- Carries a toy quadcopter's propeller and its driving gear: 5.1 mN m and 0.47 N of upward pull at 6,000 rpm.
- Datum: underside of the gear, z 0, propeller upward.
- Gear: 2.0 mm bore, 2.7 mm high, fitted over the shaft's top end. It must neither turn nor slip off downward.
- Two bronze bushes, 2.00 mm bore: z 3.2 to 5.2 and z 28.7 to 30.7.
- A collar is pressed on from above and must stop exactly at z 30.7. Its ribs are 1.65 mm apart.
- Propeller hub: from z 35.4, ribs 1.71 mm apart, bore narrowing at z 41.8. An ST1 screw crosses it at z 39.2.
- Used outdoors, in damp grass.
- 400,000 a year.

At 400,000 a year a headed wire blank wastes far less steel than turning. Stainless 304 stands damp grass.

The 3.2 mm head sits under the gear, so the propeller's pull goes through solid steel and does not rely on the press fit. Above it a knurled seat, 2.1 mm across, bites 0.05 mm into the gear's bore all round and carries the torque.

The journal is ground to 1.97 mm. It runs with 0.03 mm of clearance in the bushes, and the gear's 2.0 mm bore slides freely over it before it meets the knurl.

At z 30.7 the shaft steps down to 1.75 mm. That shoulder stops the collar, so assembly needs no gauge. The thin end is 0.04 mm tight in the hub's ribs, light enough for a hand. A 1.05 mm cross hole takes the screw and leaves 0.35 mm of steel on each side.

The model, in build123d:

```python
"""Rotor shaft."""

from functools import cache
from build123d import *

GEAR_HEIGHT = 37.8
GEAR_HUB = 2.7
SHAFT_D, SHAFT_END, SHAFT_L, SHAFT_SEAT, SHAFT_SEAT_L, SHAFT_HEAD, SHAFT_HEAD_T = 1.97, 1.75, 41.6, 2.1, 2.6, 3.2, 0.7
CROSS_HEIGHT = 77
CROSS_HOLE = 1.05
BUSH_L = 2
END_FLOAT = 0.5
BUSH_HEIGHTS = (GEAR_HEIGHT + GEAR_HUB + END_FLOAT, 66.5)
COLLAR_HEIGHT = BUSH_HEIGHTS[1] + BUSH_L
SHAFT_SHOULDER = COLLAR_HEIGHT - GEAR_HEIGHT


def flat(points, plane, radius=0):
    """A polygon on a plane, with rounded corners if a radius is given."""
    with BuildSketch(plane) as sketch:
        Polygon(*points, align=None)
        if radius:
            fillet(sketch.vertices(), radius)
    return sketch.sketch


def shaft_profile(d):
    """Radius and height along the rotor shaft, with its journal d across."""
    head, seat, end = SHAFT_HEAD / 2, SHAFT_SEAT / 2, SHAFT_END / 2
    return [(0, -SHAFT_HEAD_T), (head - 0.25, -SHAFT_HEAD_T), (head, 0.25 - SHAFT_HEAD_T), (head, 0), (seat, 0), (seat, SHAFT_SEAT_L - 0.2), (d / 2, SHAFT_SEAT_L),
            (d / 2, SHAFT_SHOULDER - 0.1), (end, SHAFT_SHOULDER), (end, SHAFT_L - 0.4), (end - 0.25, SHAFT_L), (0, SHAFT_L)]


@cache
def make_rotor_shaft():
    """Headed under the gear, stepped for the collar and cross-drilled for the propeller's screw; the knurl in the gear is drawn plain"""
    with BuildPart() as shaft:
        revolve(flat(shaft_profile(SHAFT_D), Plane.XZ), axis=Axis.Z)
        with Locations(Location((0, 0, CROSS_HEIGHT - GEAR_HEIGHT), (90, 0, 0))):
            Cylinder(CROSS_HOLE / 2, 2 * SHAFT_D, mode=Mode.SUBTRACT)
    return shaft.part


result = make_rotor_shaft()
```
